A 1.75 m long machinery shelf in an air conditioner is held at its ends and sags in the middle unless something ties its front edge to the cabinet's centre post; 300 of these ties are needed a year. Taking the post's front face as zero, the post is a channel open to the rear, 96 mm wide inside, its side walls ending 25 mm back and drilled for one 4.8 mm screw each at 15 mm, while the shelf's upright front edge, 45 mm high, stands at 60 mm with two M6 studs 50 mm apart pointing forward, level with those screws. The tie carries 800 N downward, sits in dry room air beside a running compressor, and is already on the shelf when the post is pushed on from the front.

The post arrives last, so the stay has to slip into its channel. A U does that: 95.5 mm over its legs, with its web flat on the shelf's edge and its legs reaching forward to 6 mm from the post's face. At 96 mm it would have no play in the 96 mm channel and might jam, so it is bent to 95.5 mm, +0/−0.5 mm; the screws then draw the post's walls onto it.

It is 2 mm galvanised steel, laser-cut and bent twice, with no coating to add. At 36 mm high it fits the shelf's 45 mm edge. The legs bend most at the screws: 800 N × 45 mm over the 619 mm³ that the holes leave is 58 N/mm².

The web is the weak spot, and the reason why each leg has two screws, 12 mm above and 12 mm below the studs' level. A single screw would act as a pivot, and each leg would hand the web 18 N·m, 22 mm outside the nearest stud; taken as twist, 3 × 18,000 N·mm over 36 mm × (2 mm)² is 375 N/mm², where this steel yields in shear at about 150. With two, the post takes the moment, at 18,000 N·mm / 24 mm = 750 N a screw, besides 200 N of the load. The post's designer is asked to drill each wall to match: two such holes in place of the one, 12 mm above and 12 mm below it.

The web has 6.6 mm holes for the studs. The legs have 3.8 mm holes, so the side screws cut their thread in the stay and no nut is needed inside the channel.

The model, in CadQuery:

```python
"""Shelf stay."""

import cadquery as cq

SIDES = (-1, 1)
T = 2  # sheet gauge; the inside bend radius is one thickness
PILOT = 3.8
SCREW_Z = 12  # two screws a leg, above and below the studs' level; a single one would be a pivot and twist the web
M6_HOLE = 6.6
MULLION = 100
PLAY = 0.25  # on each side, in the post's channel
FRONT = 58
SHELF_Y = FRONT + T

x, y = MULLION / 2 - 1.5 * T - PLAY, SHELF_Y - T / 2


def block(half_width, back, radius):
    """A block from the stay's front edges to back, with its rear corners rounded."""
    return (
        cq.Workplane("XY", origin=(0, 6, 0))
        .box(2 * half_width, back - 6, 36, centered=(True, False, True))
        .edges("|Z and >Y")
        .fillet(radius)
    )


stay = block(x + T / 2, y + T / 2, 2 * T).cut(block(x - T / 2, y - T / 2, T))

stud_holes = (
    cq.Workplane("XZ", origin=(0, SHELF_Y, 0))
    .pushPoints([(s * 25, 0) for s in SIDES])
    .circle(M6_HOLE / 2)
    .extrude(2 * T, both=True)
)
post_holes = (
    cq.Workplane("YZ", origin=(0, 15, 0))
    .pushPoints([(0, s * SCREW_Z) for s in SIDES])
    .circle(PILOT / 2)
    .extrude(MULLION / 2, both=True)
)

result = stay.cut(stud_holes).cut(post_holes)
```
